A spring balancer relieves a robot's shoulder. This housing holds its springs and swings on two trunnions. Datum: the trunnion axis crosses the housing's axis at z = 0; front is negative.
- Springs and piston, both Ø242, go in from the front. The piston travels 200 forward from z 262.
- A front cover, with its face at z -270, takes the springs' push: 14 kN at rest, 30 kN at most, about 500,000 times a year.
- At the rear a guide tube's flange, Ø150 × 12 with a Ø80 pilot, must sit in line with the cover and flush at z 320.
- Trunnion pins Ø45 enter from both sides to 150 from the axis, each held by a central M12 screw. Each carries 15 kN, 216 from the axis.
- The brackets' bosses on either side stand 358 apart.
- Air behind the piston must escape.
- Lifting points for a 130 kg unit.
- 1,200 a year.

Thick bosses on a thin barrel, loaded in cycles, suit ductile iron, sand-cast round a single core.

The barrel is 290 mm outside with a 9 mm wall. Its section of 7,950 mm² carries 30 kN at 4 MPa. The pins bend it harder: 15 kN, 76 mm outside the wall, puts 1,140 N m into each boss. Over the boss's 106 mm that is a pair of 11 kN forces, each spread over 130 mm, and they bend the wall to roughly 50 MPa. Ductile iron bears that in cycles, so casting sets the wall and not strength. The mouth narrows to 246 mm. That still passes the 242 mm piston and leaves a 22 mm rim for twelve M10 screws, at 2.5 kN each.

The rear is a dome that thickens from 9 mm at the barrel to 21 mm, with a 32 mm boss where the guide's flange is let in from outside, within a cutter's reach. Two 8 mm holes beside it let the air out.

The side bosses end 175 mm from the axis, 4 mm clear of the brackets, and give each pin a socket 25 mm deep. A lug above each has an M12 thread for an eye bolt. Its top is cast with 1.5° of draft, on which the eye bolt's 30 mm collar would bear on one edge only and gape 0.8 mm at the other. So each lug has a spot face, Ø32 and 122 mm above the axis.

The dome and trunnion bosses are heavy and may shrink, so they need chills, and the first castings need X-rays.

The model, in FreeCAD:

```python
"""Balancer shell. The trunnions lie along y, and -x is up."""

import math
import FreeCAD as App
import Part
from FreeCAD import Vector

PITCH = {10: 1.5, 12: 1.75}
TAP_DRILL = {10: 8.5, 12: 10.2}
STOCK = 2
LEAD_IN = 0.5
SPIGOT_PLAY = 0.1  # round the spigot of a turned cover


def polar(r, angle):
    return r * math.cos(math.radians(angle)), r * math.sin(math.radians(angle))


def circle_of(count, diameter):
    return [polar(diameter / 2, (180 + 360 * k) / count) for k in range(count)]


TRUNNION_D = 45
SHELL_BOSS = 175
SOCKET_FLOOR = 150
SHELL_R, SHELL_WALL, SHELL_FRONT, SHELL_END, SHELL_MOUTH = 145, 9, -270, 320, 246
EYE_LUG_TOP, EYE_LUG_OUT, EYE_LUG_HALF = 123, 135, 28  # above each trunnion, for an eye bolt
DOME_R, DOME_FLAT, DOME_T, DOME_BOSS = 70, 78, 16, 32
GUIDE_FLANGE_D, GUIDE_FLANGE_T, GUIDE_PILOT = 150, 12, 80  # let into the dome from outside, where a cutter reaches its seat
COVER_T = 30
SHELL_BOLT_LENGTH = 45


def outline(corners, y=0):
    """A closed wire in the xz plane at y, through corners (x, z) or (x, z, radius)."""
    ends, arcs = [], []
    for before, (x, z, *radius), after in zip(corners[-1:] + corners[:-1], corners, corners[1:] + corners[:1]):
        here = Vector(x, y, z)
        if radius:
            r = radius[0]
            a = (Vector(before[0], y, before[1]) - here).normalize()
            b = (Vector(after[0], y, after[1]) - here).normalize()
            half = a.getAngle(b) / 2
            reach = r / math.tan(half)
            middle = here + (a + b).normalize() * (r / math.sin(half) - r)
            start, end = here + a * reach, here + b * reach
            arcs.append(Part.Arc(start, middle, end).toShape())
            ends.append((start, end))
        else:
            arcs.append(None)
            ends.append((here, here))
    edges = []
    for k, arc in enumerate(arcs):
        if arc:
            edges.append(arc)
        edges.append(Part.LineSegment(ends[k][1], ends[(k + 1) % len(ends)][0]).toShape())
    return Part.Wire(edges)


def oblong(x0, x1, z0, z1, r):
    return [(x0, z0, r), (x1, z0, r), (x1, z1, r), (x0, z1, r)]


def prism(way, x0, x1, z0, z1, r, height, draft, edge):
    """A rounded oblong extruded from y = 0 along y, with draft and a rounded far edge."""
    inset = height * math.tan(math.radians(draft))
    base = outline(oblong(x0, x1, z0, z1, r))
    top = outline(oblong(x0 + inset, x1 - inset, z0 + inset, z1 - inset, r - inset), way * height)
    pad = Part.makeLoft([base, top], True, True)
    rim = [e for e in pad.Edges if abs(e.CenterOfMass.y - way * height) < 1e-4]
    return pad.makeFillet(edge, rim)


def spun(profile):
    """A profile (r, level) or (r, level, radius) revolved about z."""
    return Part.Face(outline(profile)).revolve(Vector(0, 0, 0), Vector(0, 0, 1), 360)


def seat(level, mouth, d):
    """A round recess from its floor to its mouth, with a chamfer at the mouth."""
    way, r = math.copysign(1, mouth - level), d / 2
    return spun([(0, level), (r, level), (r, mouth - way * LEAD_IN), (r + LEAD_IN, mouth), (0, mouth)])


def hole(start, into, d, depth, thread=0):
    """A flat-bottomed hole, or one that is tapped so deep."""
    if thread:
        return [Part.makeCylinder(d / 2, thread, start, into),
                Part.makeCylinder(TAP_DRILL[d] / 2, depth, start, into)]
    return [Part.makeCylinder(d / 2, depth, start, into)]


def shell_outside():
    body = spun([(0, SHELL_FRONT), (SHELL_R, SHELL_FRONT), (SHELL_R, SHELL_END - 10, DOME_R), (DOME_FLAT, SHELL_END), (0, SHELL_END)])
    for way in (1, -1):
        body = body.fuse(prism(way, -70, 70, -58, 58, 30, SHELL_BOSS, 2, 8))
        body = body.fuse(prism(way, -EYE_LUG_TOP - 3, -50, -EYE_LUG_HALF, EYE_LUG_HALF, 12, EYE_LUG_OUT, 1.5, 5))
    return body.removeSplitter()


def shell_room():
    r, mouth, end = SHELL_R - SHELL_WALL, SHELL_MOUTH / 2 - STOCK, SHELL_END - DOME_T
    boss, pilot = SHELL_END - DOME_BOSS, GUIDE_PILOT / 2 - 3
    return spun([(0, SHELL_FRONT - 60), (mouth, SHELL_FRONT - 60), (mouth, SHELL_FRONT + 10), (mouth + STOCK + 1, SHELL_FRONT + 13),
                 (mouth + STOCK + 1, SHELL_FRONT + 32), (r, SHELL_FRONT + 60), (r, end - 8, 44), (DOME_FLAT + 8, end - 6),
                 (DOME_FLAT - 2, boss), (pilot, boss), (pilot, SHELL_END + 50), (0, SHELL_END + 50)])


def shell_holes():
    holes = []
    thread = math.ceil(SHELL_BOLT_LENGTH - COVER_T + 1.5 * PITCH[10])
    for x, y in circle_of(12, 266):
        holes += hole(Vector(x, y, SHELL_FRONT), Vector(0, 0, 1), 10, math.ceil(thread + 2 * PITCH[10]), thread)
    for x, y in circle_of(4, 124):
        holes += hole(Vector(x, y, SHELL_END), Vector(0, 0, -1), 10, DOME_BOSS + 6, DOME_BOSS + 3)
    # they vent the room behind the piston, and take the tie bolts on the machine's plate
    for x in (-92, 92):
        holes += hole(Vector(x, 0, SHELL_END), Vector(0, 0, -1), 8, DOME_BOSS + 6)
    through = SOCKET_FLOOR - SHELL_R + SHELL_WALL + 2 * PITCH[12]
    for way in (1, -1):
        # spot faces for the eye bolts' collars, as the lugs' tops have draft
        y = way * (EYE_LUG_OUT - 22)
        holes += hole(Vector(-EYE_LUG_TOP - 3, y, 0), Vector(1, 0, 0), 32, 4)
        holes += hole(Vector(-EYE_LUG_TOP - 2, y, 0), Vector(1, 0, 0), 12, 30, 24)
        inward = Vector(0, -way, 0)
        holes += hole(Vector(0, way * (SHELL_BOSS + STOCK), 0), inward, TRUNNION_D, SHELL_BOSS + STOCK - SOCKET_FLOOR)
        holes += hole(Vector(0, way * SOCKET_FLOOR, 0), inward, 12, math.ceil(through + 2 * PITCH[12]), through)
    return holes


shell = shell_outside().cut(shell_room())
shell = shell.cut(seat(SHELL_FRONT + 14, SHELL_FRONT, SHELL_MOUTH + SPIGOT_PLAY))
shell = shell.cut(Part.makeCylinder((GUIDE_FLANGE_D + 1) / 2, GUIDE_FLANGE_T, Vector(0, 0, SHELL_END - GUIDE_FLANGE_T)))
shell = shell.cut(seat(SHELL_END - DOME_BOSS - 1, SHELL_END - GUIDE_FLANGE_T, GUIDE_PILOT + SPIGOT_PLAY))
for tool in shell_holes():
    shell = shell.cut(tool)

result = shell.removeSplitter()
Part.show(result)
```
